- Needed: 600 a year.
- Job: an eye for a truck fork on the foot of a 250 kg arm. Four eyes share the lift, but two may carry it all, so 1.23 kN upward on each.
- Datum: the foot's middle at floor level; x along the forks, z up.
- Foot: a flat pad on the face y = -130, reaching up to z 54, with two M10 threads at x 45, z 17 and 41. The foot widens from x 92 on.
- Fork: 100 mm wide and 45 high, running along x with its middle at y -215. It enters above z 25 and lifts with its top near z 80.
- Used indoors, and taken off once the arm stands.

The fork needs an upright plate across its path, and the foot a plate along its side. One 8 mm sheet of S235, laser-cut and bent once, gives both without a weld. The inside bend radius is 10 mm, more than the thickness, so the sheet bends without cracking.

The window is 115 by 59 mm, which leaves 7 mm or more beside the fork and 14 in height. The fork lifts on the strip above it, 20 mm high. The eye's outer end hangs free, so the strip is counted as a cantilever from the window's inner edge, 57 mm from the fork's middle, without the help of the strip below. It sees 1230 × 57 = 70,100 N mm, over 8 × 20² / 6 = 533 mm³: 131 MPa at most, where S235 yields at 235.

The fork's middle stands 85 mm off the pad. That tips the bracket about the pad's top and pulls the lower screw with about 2.5 kN, which is little for an M10. The upright plate ends at x 85, 7 mm short of where the foot widens. Its lower edge stays 4 mm off the floor.

The model, in OpenSCAD:

```openscad
// Right bracket.

$fn = 96;
eps = 0.01;

CLEARANCE_M10 = 11;

FOOT_HALF = 130;
BRACKET_THICK = 8;
BRACKET_BEND = 10;
BRACKET_SPAN = 77;
BRACKET_TOE = 30;
BRACKET_Z = [4, 102];
BRACKET_REACH = 289;
FORK_WINDOW = [158, 273, 23, 82];
BRACKET_HOLE_X = 45;
BRACKET_HOLE_Z = [17, 41];

function unit(v) = v / norm(v);

// The points of corner p between its neighbours a and b, rounded by r.
function rounded(a, p, b, r) =
    let (
        u = unit(a - p),
        v = unit(b - p),
        half = acos(u * v) / 2,
        centre = p + unit(u + v) * r / sin(half),
        start = p + u * r / tan(half) - centre,
        from = atan2(start[1], start[0]),
        sweep = (180 - 2 * half) * sign(cross(v, u)),
        steps = ceil($fn * abs(sweep) / 360)
    )
    [for (i = [0 : steps])
        let (angle = from + sweep * i / steps)
        centre + r * [cos(angle), sin(angle)]];

// A polygon; a corner [u, v, r] is rounded.
module outline(corners) {
    n = len(corners);
    xy = [for (c = corners) [c[0], c[1]]];
    polygon([
        for (i = [0 : n - 1])
            each len(corners[i]) > 2
                ? rounded(xy[(i + n - 1) % n], xy[i], xy[(i + 1) % n], corners[i][2])
                : [xy[i]]
    ]);
}

module oblong(u0, u1, v0, v1, r) {
    outline([[u0, v0, r], [u1, v0, r], [u1, v1, r], [u0, v1, r]]);
}

// Extrudes an x, z profile from y towards -y.
module near(y, length) {
    translate([0, y, 0]) rotate([90, 0, 0]) linear_extrude(length) children();
}

// Extrudes a y, z profile from x towards +x.
module front(x, length) {
    translate([x, 0, 0]) rotate([90, 0, 90]) linear_extrude(length) children();
}

module right_bracket() {
    t = BRACKET_THICK;
    r = BRACKET_BEND;
    z0 = BRACKET_Z[0];
    z1 = BRACKET_Z[1];
    toe = BRACKET_TOE;
    x = BRACKET_SPAN;
    y = -FOOT_HALF - BRACKET_THICK;

    difference() {
        intersection() {
            translate([0, 0, z0])
                linear_extrude(z1 - z0)
                    outline([
                        [toe, y + t], [toe, y], [x, y, r],
                        [x, -BRACKET_REACH], [x + t, -BRACKET_REACH], [x + t, y + t, r + t]
                    ]);

            // x, z of the leg that is screwed to the base, from the foot's middle
            near(-100, 200)
                outline([
                    [toe, z0, 5], [toe, 42, 10], [toe + 18, z1, 5],
                    [100, z1], [100, z0]
                ]);

            front(0, 100)
                outline([
                    [-100, z0], [-100, z1],
                    [-BRACKET_REACH, z1, 20], [-BRACKET_REACH, z0, 20]
                ]);
        }

        front(0, 100)
            oblong(-FORK_WINDOW[1], -FORK_WINDOW[0], FORK_WINDOW[2], FORK_WINDOW[3], 6);

        for (z = BRACKET_HOLE_Z)
            translate([BRACKET_HOLE_X, y + t + eps, z])
                rotate([90, 0, 0])
                    cylinder(d = CLEARANCE_M10, h = t + 2 * eps);
    }
}

right_bracket();
```
